- Keeps a robot joint's cables off the motor shaft that spins round them at 3,030 rpm, and carries the output's motion back to an encoder.
- Datum: front of the output flange, z = 0, rearward positive.
- The output flange turns the part; it has a 12 mm bore from z = 0 to 8, and behind that a 22 mm recess for a shaft seal, to its rear face at z = 11.
- The hollow motor shaft, 14 mm bore, surrounds it from z = 8.6 to 91.
- A 12 × 18 × 4 mm ball bearing in the shaft's hub starts at z = 91.3. Behind it an encoder ring with a 12 mm bore reaches to z = 105.1, with a set screw at z = 103.3.
- A circuit board begins at z = 106.6. The rubber grommet in its hole, through which the cores go on, stands out forward to z = 105.6.
- A nylon bush, 10 mm outside and 8 mm long, goes in the front mouth.
- Up to four 2.2 mm cores pass through. One is the signal cable, whose 7.5 × 4.2 mm plug is threaded through whole at assembly; the power cores' contacts pass without their plug. The part is fitted to the flange from behind, and the two then go into the joint from the front.
- 3,000 a year.

It only carries an encoder ring and guards wires, so load is no issue; straightness and thin walls are. Turned 6061-T6 is light and easy to bore.

The shaft's 14 mm bore sets the outside: 13 mm leaves 0.5 mm all round. A 9 mm bore then passes the signal plug, which is 8.6 mm across its corners, gives the cores room and keeps a 2 mm wall.

The front 8 mm is 11.95 mm across, which leaves 0.05 mm for adhesive in the flange, and the 13 mm step stops against the floor of the flange's seal recess, at z = 8. The rear is 11.98 mm across, so it slides through the bearing from the front and also takes the encoder ring. Its step ends at z = 90.5, 0.8 mm before the bearing, so the tube never pushes on it.

The mouth is bored to 10 mm for the bush and tapers back to 9 mm behind it, so the tube has no square ledge for the cores to catch on. The end stands 1.5 mm off the board and 0.5 mm off its grommet.

CAD program (OpenSCAD, mm):

```openscad
// Small cable tube. z = 0 here lies 74 mm behind the brief's datum, so the tube runs from z = -74 at its front to 31.1.

$fn = 96;

GAP = 1;  // between a housing and the link that it turns
SNUG = 0.02;  // play of what carries an encoder ring, off the shaft
BOND = 0.05;  // play of a bonded seat
BOARD_T = 1.6;
TOP_POST = 8;  // standoff between encoder reader and driver board

// z runs from the output to the cap
end = -64;  // output end of the housing
band = 9;  // width of the trim band, depth of the socket under it

// Output flange
nose = end - GAP - band;  // front of the output flange

// Strain wave gear, hat type, on its crossed roller bearing
gear = end + 1;  // front of the circular spline
race = gear + 6.5;
hat = race + 15;
front = hat + 2.5;  // front flange's face

// Frameless motor and its casing
stack_l = 10;
coil = 4.5;
casing = front + 4;
journal = casing + 2;  // back of the front bearing
stack = journal + 1 + coil;
bulkhead = stack + stack_l + coil + 2;
back = bulkhead + 11;

// Seal and cable tube
inner_seal_w = 3;  // between the shaft's nose and the output flange
seal_floor = gear - inner_seal_w;
tube_d = 13;
tube_bore = 9;
bush_d = tube_bore + 1;  // seat of the bush in the tube's mouth
bush_l = 8;
tube_bearing_bore = 12;
tube_seat = tube_bearing_bore - SNUG;

// Brake, encoders and board
brake_t = 13;
post_l = brake_t + 10;
tail = back + brake_t + 4;  // end of the shaft
reader = back + post_l;
board = reader + BOARD_T + TOP_POST;
tube_end = board - 1.5;

// Chamfers
edge = 0.3;
seat_edge = 0.4;

// Bonded in the output flange. Its far end slides in the tube bearing and carries the output's encoder ring.
module cable_tube_section() {
    bore = tube_bore / 2;
    bonded = (tube_bearing_bore - BOND) / 2;
    seat = tube_seat / 2;
    r = tube_d / 2;
    mouth = bush_d / 2;
    floor_z = nose + bush_l + 0.5;

    polygon([
        [mouth, nose + edge], [mouth + edge, nose],
        [bonded - edge, nose], [bonded, nose + edge],
        [bonded, seal_floor], [r, seal_floor],
        [r, tail - 0.5], [seat, tail - 0.5],
        [seat, tube_end - seat_edge], [seat - seat_edge, tube_end],
        [bore + edge, tube_end], [bore, tube_end - edge],
        [bore, floor_z + 2], [mouth, floor_z]
    ]);
}

rotate_extrude() cable_tube_section();
```
